The thin plastic belly of a small quadcopter hangs under a metal frame plate. Four identical supports hold it there. Design one.

- Datum: the plate's underside, on the aircraft's vertical centre line.
- The support's axis is vertical, 57.5 mm from the centre line. The plate has an M3 thread there, entered from below; it starts 1 mm above the datum.
- The belly is a round ASA dome with a 1.5 mm wall. Its rim, 98.5 mm in radius, lies 14.9 mm above the datum, and it is 58 mm deep. At the support's axis its inner face is about 31 mm below the datum and rises outward at about 23 degrees.
- The dome has a 6.4 mm hole on the axis for a screw and its key.
- The belly weighs under 0.1 kg and must come off for service.
- Outdoor use; 400 a year.

The support stays with the belly, so I make it of ASA too and glue its lower end to the dome. That end follows the dome's inner face with 0.05 mm left for the glue, a slanted, curved cut that costs nothing on a printed part.

It is a 10.4 mm column with a 6.4 mm bore, in line with the dome's hole. A 5.7 mm M3 button head passes up the bore with 0.35 mm to spare all round, and the wall is 2 mm.

The bore stops 2 mm below the plate. The screw head bears on that floor, so it clamps 2 mm of plastic against the metal and not the whole 31 mm column, and a 6 mm screw is long enough. A 3.4 mm hole lets the thread through.

I print it upside down on its flat end. The floor then lies on the bed and needs no support.

The part in OpenSCAD (millimetres):

```openscad
// Belly post. Heights are from the belly's rim, 14.9 mm above the plate's underside.

$fn = 96;

SEAM_Z = 99;
SHELL_R = 98.5;
SHELL_WALL = 1.5;
SHELL_DRAFT = 1.2;  // so that the flats and the rim leave the forming tool
BELLY = [-58, 2.03];  // height, power
POST_R = 57.5;
POST_D = 10.4;
POST_BORE = 6.4;
POST_FLOOR = 2;
BOND = 0.05;
PLATE_T = 1.9;
LOWER_TOP = 86;
LOWER_Z = LOWER_TOP - PLATE_T;
CLEAR_M3 = 3.4;
CLEAR = 200;  // reach of a cut that goes right through
DOME_STEPS = 112;
EPS = 0.01;

// A point of the dome's profile, at an angle from the rim, grown by out.
function dome_point(form, out, angle) =
    let (
        height = form[0],
        power = form[1],
        lean = tan(SHELL_DRAFT),
        c = cos(angle),
        s = sin(angle),
        size = pow(pow(c, power) + pow(s, power), -1 / power),
        n = [pow(c, power - 1) / SHELL_R, pow(s, power - 1) / height],
        z = height * s * size
    )
    [(SHELL_R - lean * abs(z)) * c * size, z] + out * n / norm(n);

// The upper or lower half of the body, grown by out.
module dome(form, out) {
    rotate_extrude($fn = 360)
        polygon(concat(
            [[0, 0]],
            [for (k = [0 : DOME_STEPS]) dome_point(form, out, 90 * k / DOME_STEPS)]
        ));
}

top = LOWER_Z - SEAM_Z;

module post() {
    intersection() {
        translate([POST_R, 0, top])
            difference() {
                translate([0, 0, -CLEAR])
                    cylinder(d = POST_D, h = CLEAR);
                translate([0, 0, -POST_FLOOR - EPS])
                    cylinder(d = CLEAR_M3, h = POST_FLOOR + 2 * EPS);
                translate([0, 0, -POST_FLOOR - CLEAR])
                    cylinder(d = POST_BORE, h = CLEAR);
            }
        dome(BELLY, -SHELL_WALL - BOND);
    }
}

post();
```
